Warm air leaves the electronics housing of a worn lifting aid through a window low on its back. The window needs a screen that keeps fingers and tools out.

Datum: the housing's centre line, z up from the wearer's hip axis.
- Window: 36 wide, from z 263 to 271, in the flat floor of a recess.
- Recess floor: 224 behind the hip axis, 52.5 wide at its open lower edge at z 259, narrowing evenly to 42 at z 286. The screen sits on this floor and may stand up to 6 mm proud of it.
- Nothing thicker than 6 mm may pass.
- At least half of the window stays open.
- No load but knocks; -20 to +50 °C, sweat and dust.
- 300 a year.

Air flow and finger safety pull against each other, so the hole pattern comes first. Thirteen hexagons, 4.85 mm across flats, stand in two staggered rows. The webs between them are about 1.6 mm, and roughly 180 of the window's 285 mm² stays open.

The plate is 5 mm thick, so the thin webs are deep and stand up to knocks. Its sides follow the recess with about 0.6 mm of gap, which keeps it near the centre line while it is bonded. They don't set its height: pushed up until they touch, it would sit 3.3 mm high and leave only about 120 mm² of the window open, less than half. So it is set by its lower edge, 0.5 mm above that of the recess. The top edge steps up to a narrow tongue at z 281.

At 300 a year a mould isn't worth making for so small a piece. It is sintered from PA12 powder, lying flat, with every hole running straight through.

The model, in CadQuery:

```python
"""Vent grille."""

import cadquery as cq

SHIELD_Y = -225


def both(half):
    """A whole outline from its right half."""
    return [*half, *((-p[0], *p[1:]) for p in reversed(half))]


grille = (
    cq.Workplane("XZ", origin=(0, SHIELD_Y + 1, 0))
    .polyline(both([(25.5, 259.5), (22.5, 275), (9, 275), (5, 281)]))
    .close()
    .extrude(5)
)

# sketched with x up and y to the left, so the hexagons stand on a corner
holes = (
    cq.Workplane(cq.Plane(origin=(0, SHIELD_Y + 1, 0), xDir=(0, 0, 1), normal=(0, -1, 0)))
    .pushPoints([(264 + 5.6 * row, -(6.4 * k + 3.2 * row)) for row in (0, 1) for k in range(-3, 4 - row)])
    .polygon(6, 2 * 2.8)
    .extrude(5)
)

result = grille.cut(holes)
```
